The technician pulls a power supply out of its cage by this part, which hangs flat in front of the fan the rest of the time.

Measured from the pivot line, in mm:
- Two posts, 6 across, stand 32 apart and end 2.3 in front of the line. Each has a slot 2.4 wide, with its floor 3.7 behind the line.
- A 2 mm rivet crosses each slot. A spring washer, pressed to 0.4, lies on the outer side of each slot.
- Two screw heads, 2.4 high on the panel, lie 32 below the line; the panel is 9.7 behind it. They may serve as a stop.
- Hanging, stay within 36 below, 4 above and 5 in front.

It must swing at least 90° outwards from hanging, leave room for a finger and bear a pull of 150 N. Quantity: 20,000 a year.

A bail bent from 6 mm rod is round in the hand and needs no forming die. I take S235 steel, bent with one radius of 9 mm, then milled and drilled at the ends and nickel-plated.

The bow lies 32 mm below the pivots, so that it lands on the screw heads when pushed in. Between the legs there are 26 mm, enough for one finger.

Each end is milled to an eye 1.8 mm thick, which shares the slot with its washer. The eyes sit 0.1 mm inwards of the rod's middle to make room for it. The flats run to 4.5 mm below the pivot, clear of the post's corners. The tips have a 1.8 mm chamfer. Square tips would sweep 4.1 mm and strike the slot's floor at 3.7; chamfered, they sweep 3.2.

With the pull at the middle of the bow, the rod sees 150 x 32/4 = 1,200 N mm, or 57 N/mm², a quarter of its yield.

CAD program (FreeCAD, mm):

```python
"""Handle. Turns about the x axis and hangs toward -z."""

import math

import FreeCAD as App
import Part
from FreeCAD import Vector

FAN_P = 32
SLOT_W = 2.4
FLAT_T = 1.8
WAVE_T = 0.4
EYE_X = (FAN_P + SLOT_W - FLAT_T) / 2 - WAVE_T
RIVET_HOLE = 2.1
ROD_D, BAIL_TIP, BAIL_CHAMFER, FLAT_L = 6, 2.8, 1.8, 7.3
BAIL_REACH, BAIL_R = FAN_P, 9  # folded, the bow lands on the lower fan screws

half = FAN_P / 2
bend_x = half - BAIL_R
bend_z = -BAIL_REACH + BAIL_R
bend_mid = BAIL_R * math.sqrt(0.5)
path = Part.Wire([
    Part.LineSegment(Vector(-half, 0, BAIL_TIP), Vector(-half, 0, bend_z)).toShape(),
    Part.Arc(
        Vector(-half, 0, bend_z),
        Vector(-bend_x - bend_mid, 0, bend_z - bend_mid),
        Vector(-bend_x, 0, -BAIL_REACH),
    ).toShape(),
    Part.LineSegment(Vector(-bend_x, 0, -BAIL_REACH), Vector(bend_x, 0, -BAIL_REACH)).toShape(),
    Part.Arc(
        Vector(bend_x, 0, -BAIL_REACH),
        Vector(bend_x + bend_mid, 0, bend_z - bend_mid),
        Vector(half, 0, bend_z),
    ).toShape(),
    Part.LineSegment(Vector(half, 0, bend_z), Vector(half, 0, BAIL_TIP)).toShape(),
])
profile = Part.Wire([Part.makeCircle(ROD_D / 2, Vector(-half, 0, BAIL_TIP))])
handle = path.makePipeShell([profile], True, False)
tip_edges = [e for e in handle.Edges if e.CenterOfMass.z > BAIL_TIP - 0.001]
handle = handle.makeChamfer(BAIL_CHAMFER, tip_edges)

flat_x = (FLAT_T + ROD_D) / 2
flats = [
    Part.makeBox(
        ROD_D, 2 * ROD_D, FLAT_L,
        Vector(eye + side - ROD_D / 2, -ROD_D, BAIL_TIP - FLAT_L),
    )
    for eye in (-EYE_X, EYE_X)
    for side in (-flat_x, flat_x)
]
rivet_holes = Part.makeCylinder(RIVET_HOLE / 2, 2 * FAN_P, Vector(-FAN_P, 0, 0), Vector(1, 0, 0))

result = handle.cut(flats).cut(rivet_holes)
Part.show(result)
```
